- Closes an opening low in a welded machine frame: 1,150 mm between the posts and 455 between the rails, all 40 mm square tube.
- Each rail has three M5 threaded inserts on its centre line, at the middle and 465 to either side. Their heads stand 1 mm into the opening.
- The frame's height varies by up to 2 mm either way.
- Screws must not show from outside, and the face should lie just behind the tubes' outer faces.
- Hands reach the edges; the face is wiped with disinfectant.
- 24 a year.

Hidden screws call for flanges that turn inward. The panel is a shallow channel in 1.5 mm 304, cut by laser, folded twice and brushed. The folds also stiffen its long edges.

Its height is 451 mm. With the two insert heads, that leaves 2 mm in the 455 mm opening, packed with washers; by changing them, 0 to 4 mm can be taken up as the weld comes out. The length is 1,146 mm, 2 mm clear at each post.

The flanges are 32 mm deep, with three 5.5 mm holes each, 19 mm behind the face. The inserts are 20 mm behind the tube's face, so the panel sits 1 mm back. The edges are broken by 0.3 mm, and the brushing does it because the panel is too long to tumble.

CAD program (FreeCAD, mm):

```python
"""Bay panel."""

import FreeCAD as App
import Part
from FreeCAD import Vector

BACK = Vector(0, 1, 0)
CLEAR = {2: 2.4, 2.5: 2.9, 3: 3.4, 4: 4.5, 5: 5.5, 6: 6.6, 8: 9, 10: 11, 12: 13.5}
RIVET_HEAD = 1
EDGE_BREAK = 0.3  # on the cut edges of plates and sheets that a hand meets
SHIM = 2  # packs out what a welded frame varies by: 0 to 4 in steps of 0.5, picked to suit
TUBE = 40
MID_TOP = 680
LOW_TOP = 185
BAY_W = 1230
RAIL_BAY = BAY_W - 2 * TUBE
PANEL_T, PANEL_FLANGE, PANEL_INSET, PANEL_SCREW_END = 1.5, 32, 1, 110
PANEL_H = MID_TOP - TUBE - LOW_TOP - 2 * RIVET_HEAD - SHIM


def spaced(first, last, count):
    return [first + (last - first) * k / (count - 1) for k in range(count)]


def rounded_block(length, width, height, z, r):
    """A block along X that stands on z, its two long bottom edges rounded."""
    block = Part.makeBox(length, width, height, Vector(-length / 2, -width / 2, z))
    bottom = [e for e in block.Edges if abs(e.CenterOfMass.x) < 1e-6 and abs(abs(e.CenterOfMass.y) - width / 2) < 1e-6 and abs(e.CenterOfMass.z - z) < 1e-6]
    return block.makeFillet(r, bottom)


def channel(length, width, height, t, r):
    """A folded U along X: its web lies on z = 0 and its flanges stand up."""
    outside = rounded_block(length, width, height, 0, r + t)
    inside = rounded_block(length + 2, width - 2 * t, height, t, r)
    return outside.cut(inside)


def sheet_edges(part, length, height):
    """The edges along the two skins of the channel, but for those of its round holes."""
    edges = []
    for e in part.Edges:
        at_end = abs(abs(e.CenterOfMass.x) - length / 2) < 1e-6
        at_top = abs(e.CenterOfMass.z - height) < 1e-6
        # an edge on both runs across the thickness of the sheet
        if at_end != at_top:
            edges.append(e)
    return edges


def panel_screws(length):
    return spaced(PANEL_SCREW_END - length / 2, length / 2 - PANEL_SCREW_END, 2 + (length > 1000))


length = RAIL_BAY
pan_length = length - 2 * 2

pan = channel(pan_length, PANEL_H, PANEL_FLANGE, PANEL_T, PANEL_T)
for x in panel_screws(length):
    pan = pan.cut(Part.makeCylinder(CLEAR[5] / 2, PANEL_H + 2, Vector(x, -PANEL_H / 2 - 1, TUBE / 2 - PANEL_INSET), BACK))
pan = pan.removeSplitter()
pan = pan.makeChamfer(EDGE_BREAK, sheet_edges(pan, pan_length, PANEL_FLANGE))

result = pan
Part.show(result)
```
